- Closes the open side of a small suction impeller and turns with it at 22,000 rpm.
- Datum: the impeller's axis; heights increase toward its back plate.
- Impeller, in PBT-GF30: radius 35 mm. The edges of its nine curved blades lie on a cone from z = 28.4 at radius 13.5 to z = 30.8 at radius 35. Three 1.5 mm pins stand out of it at radius 24, at -38°, 82° and 202°.
- Fixed inlet plate at z = 26, with a collar of outside radius 13 that rises to z = 27.8 into the inlet. Nothing may touch, yet little air may leak back here from the rim, at 3 kPa.
- Fixed wall round it at radius 38.2.
- 50,000 a year, in damp air.

The shroud has to join nine thin blade edges for good, which means welding, and that wants the impeller's own plastic: PBT with 30 % glass. It also takes the speed, as 81 m/s at the rim gives about 10 MPa. Injection moulding forms it in one straight draw.

It is a cone 1.2 mm thick that follows the blade edges from the 27 mm eye to the 70 mm rim. Three through holes of 1.52 mm fit the pins closely and keep it central while it is welded.

At the eye a short neck runs down to z = 26.6. It overlaps the fixed collar by 1.2 mm with a gap of 0.5 mm all round. That gap is about 42 mm², only some 7 % of the eye, but the leak has the whole 3 kPa behind it. That drives air at up to 71 m/s, and with a flow coefficient of 0.6 some 1.8 litres a second run back. This costs about 5 W of air power, from a fan that draws 35 W, so the leak is not little. A gap of 0.3 mm would save 2 W, but the fan's housing has 0.2 mm of play to either side of the collar's axis, and the neck might then touch. The gap can close only once that play is taken out. The neck's end stays 0.6 mm off the inlet plate.

The model, in build123d:

```python
"""Impeller shroud."""

import math
from build123d import *

FINE_DRAFT = 0.6
CASE_WALL = 1.8
GASKET_SQUEEZED = 1
DUCT_TOP = 23.2
DUCT_LID = DUCT_TOP + GASKET_SQUEEZED
FAN_BASE = DUCT_LID + CASE_WALL
IMPELLER_R = 35
IMPELLER_EYE = 13.5
BLADE_CURVE = [(IMPELLER_EYE + 0.8, 0), (24, 38), (IMPELLER_R - 0.8, 66)]  # radius, and the angle by which it trails
SHROUD_IN, SHROUD_OUT, SHROUD_THICK, SHROUD_PIN = 28.4, 30.8, 1.2, 1.5
ADD = Mode.ADD
CUT = Mode.SUBTRACT


def polar(r, angle, about=(0, 0)):
    return about[0] + r * math.cos(math.radians(angle)), about[1] + r * math.sin(math.radians(angle))


def rise(sketch, root, tip, draft=FINE_DRAFT, mode=ADD):
    """Extrudes a flat sketch from the height root to the height tip, narrowing toward the tip."""
    faces = [Pos(0, 0, root) * (f if (f.normal_at().Z > 0) == (tip > root) else -f) for f in sketch.faces()]
    return extrude(faces, abs(tip - root), taper=draft, mode=mode)


def rounds(spots, d):
    with BuildSketch() as sketch:
        with Locations(*spots):
            Circle(d / 2)
    return sketch.sketch


def pillars(spots, d, root, tip, mode=ADD, draft=FINE_DRAFT):
    """Round bosses or cored holes, d across at the root or mouth."""
    return rise(rounds(spots, d), root, tip, draft, mode)


def holes(spots, d, start, end):
    return pillars(spots, d, start, end, CUT, 0)


def turned(points, spots=((0, 0),), mode=ADD):
    """Revolves an outline of (radius, height) about an upright axis at each spot."""
    solid = Solid.revolve(Face(Wire.make_polygon([(r, 0, z) for r, z in points])), 360, Axis.Z)
    for spot in spots:
        add(Pos(*spot) * solid, mode=mode)


SHROUD_PINS = [polar(BLADE_CURVE[1][0], 120 * k - BLADE_CURVE[1][1]) for k in range(3)]

neck = FAN_BASE + 0.6
with BuildPart() as shroud:
    turned([(IMPELLER_EYE, SHROUD_IN), (IMPELLER_R, SHROUD_OUT), (IMPELLER_R, SHROUD_OUT - SHROUD_THICK), (IMPELLER_EYE + SHROUD_THICK, SHROUD_IN - 1.05), (IMPELLER_EYE + SHROUD_THICK, neck), (IMPELLER_EYE, neck)])
    holes(SHROUD_PINS, SHROUD_PIN + 0.02, neck, SHROUD_OUT)

result = shroud.part
```
